- Job: the side and front wall of a painting robot's pedestal, a purged housing that also carries the machine above.
- Datum: the robot's upright axis, on top of the floor plate; +y is front.
- Floor plate: edges at x = ±198 (±247 beside the legs) and y = 258, front corners cut from (±186, 192) to (±120, 258). Top plate 280.1 mm up.
- Four 30 mm square posts stand inside, outer faces at x = ±185.2, centred at y = −125 and 150. Legs of 44 mm stand outside at (±215, 160).
- A removable panel closes the rear at y = −140.
- Left: connector body 84 × 34 at y −50, z 144, M4 screws at 103 × 32; 6 mm cable hooks at (y −72, z 44) and (55, 166).
- Front: fittings M32 (x −20, z 64), M16 (−75, 159), M25 (−5, 189).
- Right: 150 × 170 access at y 30, z 114, cover screws M4 at 164 × 184.
- Load: 6 kN down, 1.5 kN m twist.
- 40 a year.

The wall has to close three sides, carry 6 kN and hold many fittings. One strip of 4.76 mm S235 does it, laser-cut flat with every opening and then bent. Four 45° bends with 8 mm inner radius follow the floor plate's cut corners, so there is no corner seam to weld and seal.

Outside it measures 380 × 390 mm. Its sides then touch the posts, stay 3 mm clear of the legs, and leave at least 8 mm of floor plate outside for a weld. The rear stays open for the torch and for fitting out.

Load doesn't set the thickness: 6 kN over roughly 1,050 × 4.76 mm is 1.2 MPa. The twist puts 4 kN along each side. Even if the 95 mm strip behind the access opening took all of that over the opening's 170 mm height, it would bend at about 47 MPa, a fifth of S235's yield point. The threads set the thickness. M4 gets almost seven turns in 4.76 mm, so the connector and the access cover screw straight into the wall without nuts inside. The connector window is 86 × 36, 1 mm clear all round. The hooks have 6.1 mm holes and are welded through them.

The part in build123d (millimetres):

```python
"""Pedestal wall."""

import math
from build123d import *

T5 = 4.76
T13 = 12.7
PITCH = {3: 0.5, 4: 0.7, 5: 0.8, 6: 1.0, 8: 1.25, 10: 1.5, 12: 1.75, 16: 2.0, 20: 2.5}
CORE = {3: 2.5, 4: 3.3, 5: 4.2, 6: 5.0, 8: 6.8, 10: 8.5, 12: 10.2, 16: 14.0, 20: 17.5}
DOWN = (0, 0, -1)
EAST = (1, 0, 0)
WEST = (-1, 0, 0)


def polar(r, angle, about=(0, 0)):
    return about[0] + r * math.cos(math.radians(angle)), about[1] + r * math.sin(math.radians(angle))


def bearing_of(a, b):
    return math.degrees(math.atan2(b[1] - a[1], b[0] - a[0]))


def grid_of(dx, dy, about=(0, 0)):
    return [(about[0] + i * dx / 2, about[1] + j * dy / 2) for i in (1, -1) for j in (1, -1)]


def both(points):
    """The points and their mirror images about x = 0, in order round an outline."""
    return [*points, *((-x, y) for x, y in reversed(points))]


def drilled(d, spots, depth, way=DOWN, **more):
    return [dict(at=p, along=way, d=d, depth=depth, **more) for p in spots]


def tapped(m, spots, depth, way=DOWN, blind=False, fine=None):
    return drilled(m - fine if fine else CORE[m], spots, depth, way, tap=m, blind=blind, pitch=fine or PITCH[m])


FRAME_TOP = 170
DECK_TOP = 580
RING_HIGH = 56
DECK_SEAT = (556, 14.5)  # the milled seat under the turning deck above: its diameter, and the thickness left there
RING_TOP = DECK_TOP - DECK_SEAT[1]
TOP_Z = RING_TOP - RING_HIGH
TOP_THICK = 18.7  # the top plate, ground flat and never welded
TOP_UNDER = TOP_Z - TOP_THICK
LEG_FOOT = [(62, 0, 28)]
FLOOR_Z = FRAME_TOP + LEG_FOOT[0][2] + T13
WALL_BEND, WALL_HIGH = 8, TOP_UNDER - FLOOR_Z
PEDESTAL_SIDE, PEDESTAL_REAR, PEDESTAL_FRONT = 190, -140, 250
WALL_PATH = both([(PEDESTAL_SIDE, PEDESTAL_REAR), (PEDESTAL_SIDE, 175), (115, PEDESTAL_FRONT)])
SOCKET, SOCKET_WINDOW, SOCKET_SCREWS = (-50, 355), (86, 36), grid_of(103, 32)  # heavy-duty housing, size 16B
SAFE_SOCKET = (-5, 400, 25.4)  # the intrinsically safe circuits have a connector of their own, 300 from the main one
WALL_GLANDS = [(-20, 275, 32.4), (-75, 370, 16.4)]  # across, height above the room's floor, hole; taking off FLOOR_Z gives the height above the floor plate
HATCH_AT = (30, 325)
HATCH_WINDOW = (150, 170, 10)
HATCH_SCREWS = grid_of(164, 184)
WALL_HOLES = (tapped(4, [(-PEDESTAL_SIDE, SOCKET[0] + y, SOCKET[1] - FLOOR_Z + z) for y, z in SOCKET_SCREWS], T5, EAST)
              + tapped(4, [(PEDESTAL_SIDE, HATCH_AT[0] + y, HATCH_AT[1] - FLOOR_Z + z) for y, z in HATCH_SCREWS], T5, WEST))
HOOK_D = 6
WALL_HOOKS = [(-72, 255, -90), (55, 377, 0)]


def disc(d, z0, z1, at=(0, 0), on=Plane.XY, mode=Mode.ADD):
    add(Solid.make_cylinder(d / 2, z1 - z0, Plane(on.from_local_coords((*at, z0)), on.x_dir, on.z_dir)), mode=mode)


def pad(sketch, z0, z1, on=Plane.XY, mode=Mode.ADD):
    extrude(on.offset(z0) * sketch, amount=z1 - z0, dir=on.z_dir, mode=mode)


def outline(points, r=0):
    with BuildSketch() as sketch:
        turn = sum(a[0] * b[1] - a[1] * b[0] for a, b in zip(points, [*points[1:], points[0]]))
        Polygon(*(points if turn > 0 else points[::-1]), align=None)
        if r:
            fillet(sketch.vertices(), r)
    return sketch.sketch


def oblong(w, h, r=0, at=(0, 0)):
    return outline([(at[0] + i * w / 2, at[1] + j * h / 2) for i, j in ((-1, -1), (1, -1), (1, 1), (-1, 1))], r)


def drill_depth(hole):
    return hole["depth"] + (3 * hole.get("pitch", 0) if hole.get("blind") else 0)


def drill(holes):
    """Plain, countersunk and tapped holes; threads stand at their major diameter."""
    cutters = []
    for h in holes:
        on, d, deep = Plane(h["at"], z_dir=h["along"]), h["d"], drill_depth(h)
        cutters.append(Solid.make_cylinder(h.get("tap", d) / 2, h["depth"], on))
        if h.get("blind"):
            cutters += [Solid.make_cylinder(d / 2, deep, on), Solid.make_cone(d / 2, 0, 0.3 * d, on.offset(deep))]
        if "countersink" in h:
            cutters.append(Solid.make_cone(h["countersink"] / 2, d / 2, (h["countersink"] - d) / 2, on))
    add(cutters, mode=Mode.SUBTRACT)


def band(path, t, r):
    """A bent sheet seen from its edge: path is its outside, turning left; r is the inner radius."""
    with BuildSketch() as sketch:
        with BuildLine():
            ways = [bearing_of(a, b) for a, b in zip(path, path[1:])]
            turns = [(a, (b - a) % 360) for a, b in zip([ways[0], *ways], [*ways, ways[-1]])]
            inside = [polar(t / math.cos(math.radians(turn / 2)), a + 90 + turn / 2, p) for p, (a, turn) in zip(path, turns)]
            FilletPolyline(*path, radius=r + t)
            FilletPolyline(*inside, radius=r)
            Line(path[0], inside[0])
            Line(path[-1], inside[-1])
        make_face()
    return sketch.sketch


with BuildPart() as part:
    pad(band(WALL_PATH, T5, WALL_BEND), 0, WALL_HIGH)
    pad(oblong(*SOCKET_WINDOW, 3, (SOCKET[0], SOCKET[1] - FLOOR_Z)), -PEDESTAL_SIDE, T5 - PEDESTAL_SIDE, Plane.YZ, Mode.SUBTRACT)
    pad(oblong(*HATCH_WINDOW, (HATCH_AT[0], HATCH_AT[1] - FLOOR_Z)), PEDESTAL_SIDE - T5, PEDESTAL_SIDE, Plane.YZ, Mode.SUBTRACT)
    for x, z, d in (*WALL_GLANDS, SAFE_SOCKET):
        disc(d, -PEDESTAL_FRONT, T5 - PEDESTAL_FRONT, (x, z - FLOOR_Z), Plane.XZ, Mode.SUBTRACT)
    for y, z, _ in WALL_HOOKS:
        disc(HOOK_D + 0.1, -PEDESTAL_SIDE, T5 - PEDESTAL_SIDE, (y, z - FLOOR_Z), Plane.YZ, Mode.SUBTRACT)
    drill(WALL_HOLES)

result = part.part
```
